Four of these run lengthwise under the base of a 370 kg palletizing cell, and stiffen it between its front and rear feet. Each is welded between two cross tubes whose facing sides are 1,361.5 mm apart, and against the underside of a steel plate 122.5 mm above the floor. A pallet truck lifts the cell by them: its forks are 85 mm high when lowered and need at least 10 mm of air above them. If the four carried the cell's weight and the robot's emergency stop alone, each would see 480 N m of bending. The base is powder-coated after welding. That makes 1,200 a year.

Height is what is scarce here: 122.5 − 85 − 10 leaves 27.5 mm. A flat hollow section, 76.2 × 25.4 mm with a 4 mm wall, leaves 97 mm above the floor and puts its width where height isn't allowed. Its section modulus is about 5,400 mm³, so 480 N m gives 89 MPa, well under the 235 MPa of S235, even without help from the plate above.

The rail is sawn square to 1,361.5 mm, and both ends butt against the cross tubes. Welding closes it, so an 8 mm hole at mid-length in the underside lets the air out while it is welded and heated for coating. The wide flat underside also gives the forks a good seat. Nothing else has to be machined, which suits the number.

The model, in OpenSCAD:

```openscad
// Frame rail. A hollow section along z, centred on its length; y points up, so the underside is at -y.

$fn = 96;

DECK_END = 1425;
FRONT_TUBE = [63.5, 53.975, 6.35];
RAIL = [76.2, 25.4, 4];
TUBE_R = 8;

RAIL_LENGTH = DECK_END - FRONT_TUBE[0];

module rounded_rectangle(wide, high, r) {
    offset(r = r)
        square([wide - 2 * r, high - 2 * r], center = true);
}

// A closed weldment breathes through it.
module vent_hole(size) {
    translate([0, -size[1] / 2, 0])
        rotate([-90, 0, 0])
            translate([0, 0, -1])
                cylinder(d = 8, h = size[2] + 2);
}

module tube(size, length) {
    wide = size[0];
    high = size[1];
    wall = size[2];
    linear_extrude(height = length, center = true)
        difference() {
            rounded_rectangle(wide, high, TUBE_R);
            rounded_rectangle(wide - 2 * wall, high - 2 * wall, TUBE_R - wall);
        }
}

difference() {
    tube(RAIL, RAIL_LENGTH);
    vent_hole(RAIL);
}
```
